On a floor scrubber, a servo turns the steered front wheel through this pinion, which meshes with a 100-tooth spur gear of module 2, 20° pressure angle and 22 mm face width at 120 mm centre distance. It sits on the servo's 14.02 mm shaft, whose end is level with the gear's lower face and which has a 5 mm wide key, 16 mm long, reaching 9 mm from the axis; an 18 mm washer and a screw close the shaft's end. It passes 11 N m steadily and 30 N m at peak in both directions, under a guard but in damp air, and 300 a year are required.

The centre distance leaves one tooth count: 2 x 120 / 2 - 100 = 20 teeth, a 5:1 reduction. Twenty teeth also avoid undercut at 20°.

I keep the full 22 mm width of the gear. At 30 N m the teeth carry 30 / 0.020 = 1,500 N, and the root stress is about 1,500 / (22 x 2 x 0.32) = 107 MPa. C45 bears that without hardening, so the blank is turned to 44 mm, broached and hobbed, then blackened against the damp.

The teeth are thinned by 0.12 mm, so that the pair does not bind if the centre distance comes out short. The bore is 14 mm, a light press on the shaft, so the pinion does not rock when the steering reverses. The keyway reaches 9.3 mm from the axis, which clears the key's top by 0.3 mm and leaves 8.2 mm of steel below the tooth roots.

The part in CadQuery (millimetres):

```python
"""Steering pinion."""

import math
import cadquery as cq

GEAR_W = 22
MODULE = 2
PINION_TEETH = 20
BACKLASH = 0.12


def gear_outline(teeth):
    """Involute teeth, 20 degrees, with one tooth on +x."""
    pitch = MODULE * teeth / 2
    base, root, tip = pitch * math.cos(math.radians(20)), pitch - 1.25 * MODULE, pitch + MODULE

    def involute(r):
        a = math.acos(min(base / r, 1))
        return math.tan(a) - a

    def spot(k, s, r):
        half = (math.pi * MODULE / 2 - BACKLASH) / (2 * pitch) + involute(pitch) - involute(r)
        angle = 2 * math.pi * k / teeth + s * half
        return r * math.cos(angle), r * math.sin(angle)

    outline = cq.Workplane("XY").moveTo(*spot(0, -1, root))
    for k in range(teeth):
        outline = (
            outline.lineTo(*spot(k, -1, base))
            .threePointArc(spot(k, -1, pitch), spot(k, -1, tip))
            .lineTo(*spot(k, 1, tip))
            .threePointArc(spot(k, 1, pitch), spot(k, 1, base))
            .lineTo(*spot(k, 1, root))
            .lineTo(*spot(k + 1, -1, root))
        )
    return outline.close()


def spur(teeth, bore_d, key_w, key_to):
    blank = (
        cq.Workplane("XY")
        .circle((MODULE * (teeth + 2) + 0.04) / 2)
        .circle(bore_d / 2)
        .extrude(GEAR_W)
        .edges("%CIRCLE")
        .chamfer(0.5)
    )
    keyway = cq.Workplane("XY").box(key_to, key_w, GEAR_W, centered=(False, True, False))
    return gear_outline(teeth).extrude(GEAR_W).intersect(blank).cut(keyway)


PINION = (PINION_TEETH, 14, 5, 9.3)

result = spur(*PINION)
```
